- Keeps a helical drive pinion on the end of its gearbox shaft.
- Datum: the pinion's lower face. Its bore is 32 mm, and its tooth roots start 29 mm from the axis.
- The shaft's end lies 1 mm inside that face, with an M10 thread on the axis.
- The keyway is 10 mm wide and reaches 19.3 mm from the axis.
- The M10 screw's head is 16 mm across and 10 mm high.
- A guard's floor is 19 mm below the datum.
- Thrust from the helix: 1.1 kN at peak, in either direction.
- Indoors, near grease. We need 20 a year.

A standard M10 washer would drop into the 32 mm bore, so this one is made. At 44 mm across it bears on a ring about 5 mm wide round the bore. It also covers the keyway, whose corners lie 19.9 mm from the axis. It stays well inside the tooth roots.

It is 5 mm thick. With the screw's head that makes 15 mm, which leaves 4 mm to the guard. The middle is unsupported over the 1 mm gap, and a high-strength M10 at full torque would dish it. Only 1.1 kN has to be held, so the screw is tightened to just 6 N m, which clamps with about 3 kN, and secured with thread lock. With the head pressing about 7 mm from the axis and the bore's edge bearing at 16.5 mm, that bends the washer to about 160 MPa at its hole, under the 215 MPa at which S235 bar over 40 mm thick yields.

It is turned from S235 bar with an 11 mm hole and broken outer edges, then zinc plated against rust.

CAD program (CadQuery, mm):

```python
"""Pinion washer. z = 0 lies on the pinion's lower face, and z points down, toward the screw's head."""

import cadquery as cq

CLEARANCE = {3: 3.4, 4: 4.5, 5: 5.5, 6: 6.6, 8: 9, 10: 11, 12: 13.5, 20: 22}
LEAD_IN = 0.5

WASHER_D = 44
WASHER_T = 5

result = (
    cq.Workplane("XY")
    .circle(WASHER_D / 2)
    .extrude(WASHER_T)
    .edges("%CIRCLE")
    .chamfer(LEAD_IN)
    .faces(">Z")
    .workplane()
    .hole(CLEARANCE[10])
)
```
